This lid closes a robotic mower's electronics tub against rain and hosing; 30,000 a year. Positions are x/y in mm from the ground under the rear axle's middle, x forward, z up.

- Tub: rim at z 156, wall 3.5, with a 4 mm sponge cord in its groove. Screw posts outside it: 409.5/0, 382.5/±102, 310/±129, 232/±129, 150/±129, 43/±151, −41/±151, −125.5/±83, −136.5/0.
- Inside, the cutter's lift lies within x 66–252, y ±68. Its tower reaches z 191 at x 102–128, y ±43; the rest ends at z 183, but for the motor's cable, which runs ahead of the tower up to z 190, within y ±7.
- Antenna: three screws from 0°, radius 45 about −42/0, z 202.5.
- Console: screws from below, 63/±31 and 174/±30; two sensor boards under it, screwed at 160/±11 and 160/±35, z 203.5.
- Heat sink: 58 × 72 window at 318/0, screws ±32/±50 from there.
- Fenders: 24/±126, 52/±126, z 172. Front cover: 234/±30, z 199.5.
- M12 sockets: 302/±98, 328/±98, 312/±72, 30/86.
- 14 mm holes: grommet −42/40, console's cables 143/0, vent 180/98.

The lid has to press evenly on a soft cord along a rim over half a metre long, so flatness decides the material. PC-ABS shrinks little and evenly, and it is injection moulded with all bosses in one shot.

- The plate is 3 mm thick. Over the lift it rises as a hump with its roof at z 192–195, 1 mm clear of the mechanism.
- A lip 5 mm deep runs inside the tub's wall and centres the lid. It also stiffens the edge between the screws.
- The 16 rim screws pass through round ears outside the cord, so their holes can't leak.
- Antenna, fenders and front cover screw into blind bosses, so these screws don't open the housing.
- The console's screws do pass through, but they lie inside the console's own gasket.
- Each socket hole is 12.2 mm with a flat, which keeps the socket from turning while its nut is tightened.
- Two cross ribs stiffen the flat front, and a frame below the heat-sink window does the same round the opening.

CAD program (FreeCAD, mm):

```python
"""Lid."""

import math

import FreeCAD as App
import Part
from FreeCAD import Vector

SIDES = (-1, 1)  # right, left


def both(points):
    """Places on the left, each followed by its twin on the right."""
    return [(x, side * y) for x, y in points for side in (1, -1)]


def around(radius, count):
    return [(radius * math.cos(2 * math.pi * k / count), radius * math.sin(2 * math.pi * k / count)) for k in range(count)]


def whole(half):
    """The corners (x, y, radius) of a symmetric plan, from those of its left half."""
    return half + [(x, -y, r) for x, y, r in reversed(half) if y]


def oblong(x0, x1, y0, y1, radius=0):
    return [(x1, y1, radius), (x0, y1, radius), (x0, y0, radius), (x1, y0, radius)]


WALL, CHASSIS_WALL, DRAFT = 2.5, 3.5, 1
BOSS, PILOT, CLEAR = 8.4, 3.3, 4.6  # for thread-forming screws of 4.2
SMALL_BOSS = 6
SMALL_PILOT = 2.3
TUB_PLAN = whole([(400, 70, 15), (350, 118, 20), (80, 118, 12), (58, 140, 12), (-52, 140, 12), (-66, 85, 12), (-108, 85, 12), (-128, 65, 12)])
RIM = 156
RIM_OUT = 7
EARS = [(409.5, 0), *both([(382.5, 102), (310, 129), (232, 129), (150, 129), (43, 151), (-41, 151), (-125.5, 83)]), (-136.5, 0)]
LID, LID_TOP, HUMP = 3, 195, oblong(-92, 258, -72, 72, 20)
VISION_AT = (318, 0)
SPREADER_HOLES = both([(-32, 50), (32, 50)])
VISION_WINDOW = oblong(-29, 29, -36, 36, 4)
PORTS = {  # the lid's sealed sockets: place, and the way that the plug's cable leaves
    "edge": (302, -98, 180), "right caster": (328, -98, -90), "charge": (312, -72, 0), "rain": (302, 98, 90), "left caster": (328, 98, 90), "pod": (312, 72, 0), "key": (30, 86, 180),
}
PORT_THREAD = 12
PORT_FLAT = 5.25
GROMMET_HOLE = 14
CONSOLE_LEAD, BREATHER = (143, 0), (180, 98)
HATCH_Z = 202
HATCH_X = 234
HATCH_SCREWS = both([(HATCH_X, 30)])
TAIL_TOP = 205
ANTENNA_X = -42
ANTENNA_SCREWS = around(45, 3)
ANTENNA_LEAD = (0, 40)
FENDER_FOOT, FENDER_SCREWS = 172, [(24, 126), (52, 126)]
STOP_X = 163
STOP_MAGNETS = (-23, 23)
CONSOLE_SCREWS = both([(63, 31), (174, 30)])
HALL_HOLES = (-12, 12)
HALL_CHIP = (0, 3)
HALL_Z = 203.5
HALL_SCREWS = [(STOP_X - HALL_CHIP[1], y - x) for y in STOP_MAGNETS for x in HALL_HOLES]  # the two sensor boards under the console


def shifted(points, by):
    return [(x + by[0], y + by[1]) for x, y in points]


def contour(corners, z=0, inset=0):
    """A closed line at height z through anticlockwise corners (x, y, radius), moved inward by inset."""
    points = [Vector(x, y, z) for x, y, _ in corners]
    turns = []
    for k, point in enumerate(points):
        arrive = (point - points[k - 1]).normalize()
        leave = (points[(k + 1) % len(points)] - point).normalize()
        bend = math.atan2(arrive.cross(leave).z, arrive.dot(leave))
        corner = point + Vector(0, 0, 1).cross(arrive + leave) * (inset / (1 + math.cos(bend)))
        radius = corners[k][2]
        middle = None
        if radius:
            radius = max(radius - inset * (1 if bend > 0 else -1), 0.5)
            middle = corner + (leave - arrive).normalize() * (radius * (1 / math.cos(bend / 2) - 1))
        reach = radius * math.tan(abs(bend) / 2)
        turns.append((corner - arrive * reach, middle, corner + leave * reach))
    edges = []
    for turn, following in zip(turns, turns[1:] + turns[:1]):
        if turn[1] is not None:
            edges.append(Part.Arc(*turn).toShape())
        edges.append(Part.LineSegment(turn[2], following[0]).toShape())
    return Part.Wire(edges)


def drafted(corners, *levels):
    """A plan raised through levels (height, inset)."""
    return Part.makeLoft([contour(corners, z, inset) for z, inset in levels], True, True)


def rib(x0, x1, y0, y1, tip, root):
    """A wall that thickens from its tip to its root."""
    return drafted(oblong(x0, x1, y0, y1), (tip, 0), (root, -abs(root - tip) * math.tan(math.radians(0.6))))


def post(at, d, tip, root):
    """A boss: d across at its tip, wider toward its root."""
    height = abs(root - tip)
    r_tip, r_root = d / 2, d / 2 + height * math.tan(math.radians(DRAFT))
    if tip < root:
        return Part.makeCone(r_tip, r_root, height, Vector(at[0], at[1], tip))
    return Part.makeCone(r_root, r_tip, height, Vector(at[0], at[1], root))


def bore(at, d, start, end):
    """A parallel hole or seat."""
    return Part.makeCylinder(d / 2, end - start, Vector(at[0], at[1], start))


def pilot(at, d, floor, mouth):
    """The cored hole for a thread-forming screw, with a lead-in at its mouth."""
    lean = (mouth - floor) * math.tan(math.radians(0.55)) / 2
    hole = Part.makeCone(d / 2 - lean, d / 2 + lean, mouth - 0.5 - floor, Vector(at[0], at[1], floor))
    lead_in = Part.makeCone(d / 2 + lean, d / 2 + lean + 0.4, 0.5, Vector(at[0], at[1], mouth - 0.5))
    return hole.fuse(lead_in)


def d_section(d, flat_at, z=0):
    """The face of a shaft or bore with a flat on its +x side."""
    half = math.sqrt(d * d / 4 - flat_at * flat_at)
    start, end = Vector(flat_at, half, z), Vector(flat_at, -half, z)
    return Part.Face(Part.Wire([Part.Arc(start, Vector(-d / 2, 0, z), end).toShape(), Part.LineSegment(end, start).toShape()]))


top = RIM + LID
lid = drafted(TUB_PLAN, (RIM, -RIM_OUT), (top, 0.1 - RIM_OUT))
ears = []
for x, y in EARS:  # the seam of each cone is turned into the lid
    seam = math.degrees(math.atan2(-y, 0 if y else -x))
    ear = post((x, y), 12.9, top, RIM)
    ear.rotate(Vector(x, y, 0), Vector(0, 0, 1), seam)
    ears.append(ear)
lid = lid.fuse(ears).removeSplitter()
lid = lid.fuse(drafted(HUMP, (top - 1, -3), (LID_TOP - 3, 0), (LID_TOP, 3))).removeSplitter()

# the lip that centres it in the tub
lip = drafted(TUB_PLAN, (RIM - 5, CHASSIS_WALL + 0.7), (RIM + 1, CHASSIS_WALL + 0.3))
lip = lip.cut(drafted(TUB_PLAN, (RIM - 5, CHASSIS_WALL + 2.5), (RIM + 1, CHASSIS_WALL + 2.7)))
lid = lid.fuse(lip).removeSplitter()
for x in (275, 362):
    lid = lid.fuse(rib(x - 1.1, x + 1.1, -100, 100, RIM - 5, RIM + 1)).removeSplitter()
lid = lid.cut(drafted(HUMP, (RIM - 1, -0.2), (LID_TOP - 4.2, 2.9), (LID_TOP - LID, 4.2)))

# blind bosses for the covers: place, top, and the wall that they stand on
for places, head, wall in (
    (shifted(ANTENNA_SCREWS, (ANTENNA_X, 0)), TAIL_TOP - WALL, LID_TOP),
    (HATCH_SCREWS, HATCH_Z - WALL, LID_TOP),
    (both(FENDER_SCREWS), FENDER_FOOT, top),
):
    lid = lid.fuse([post(at, BOSS, head, wall - 1) for at in places]).removeSplitter()
    lid = lid.fuse([post(at, BOSS, min(head - 14.5, wall - LID - 0.5), wall - 1) for at in places]).removeSplitter()
    lid = lid.cut([pilot(at, PILOT, head - 12.2, head) for at in places])

for side in SIDES:  # the fenders' feet lie on these ribs
    for y, end in ((118, 72), (143.5, 52)):
        lid = lid.fuse(rib(16, end, side * y - 1, side * y + 1, FENDER_FOOT, top - 1)).removeSplitter()

lid = lid.fuse([post(at, SMALL_BOSS, HALL_Z, LID_TOP - 1) for at in HALL_SCREWS]).removeSplitter()
lid = lid.cut([pilot(at, SMALL_PILOT, LID_TOP, HALL_Z) for at in HALL_SCREWS])

# the window that the heat spreader closes
vision = Vector(VISION_AT[0], VISION_AT[1], 0)
frame = drafted(VISION_WINDOW, (RIM - 5, -2.1), (RIM + 1, -2.3))
frame.translate(vision)
window = drafted(VISION_WINDOW, (RIM - 6, -0.15), (top + 1, 0))
window.translate(vision)
lid = lid.fuse(frame).removeSplitter().cut(window)
spreader_screws = shifted(SPREADER_HOLES, VISION_AT)
lid = lid.fuse([post(at, SMALL_BOSS, top - 9.5, RIM + 1) for at in spreader_screws]).removeSplitter()
lid = lid.cut([pilot(at, SMALL_PILOT, top - 7.5, top) for at in spreader_screws])

holes = [bore(at, CLEAR, RIM - 1, top + 1) for at in EARS]
holes += [bore(at, CLEAR, LID_TOP - 4, LID_TOP + 1) for at in CONSOLE_SCREWS]
for x, y, turn in PORTS.values():
    port = d_section(PORT_THREAD + 0.2, PORT_FLAT + 0.1, RIM - 1).extrude(Vector(0, 0, LID + 2))
    port.Placement = App.Placement(Vector(x, y, 0), App.Rotation(Vector(0, 0, 1), turn))
    holes.append(port)
holes.append(bore(BREATHER, GROMMET_HOLE, RIM - 1, top + 1))
for at in (*shifted([ANTENNA_LEAD], (ANTENNA_X, 0)), CONSOLE_LEAD):
    holes.append(bore(at, GROMMET_HOLE, LID_TOP - 4, LID_TOP + 1))
lid = lid.cut(holes)

result = lid.removeSplitter()
Part.show(result)
```
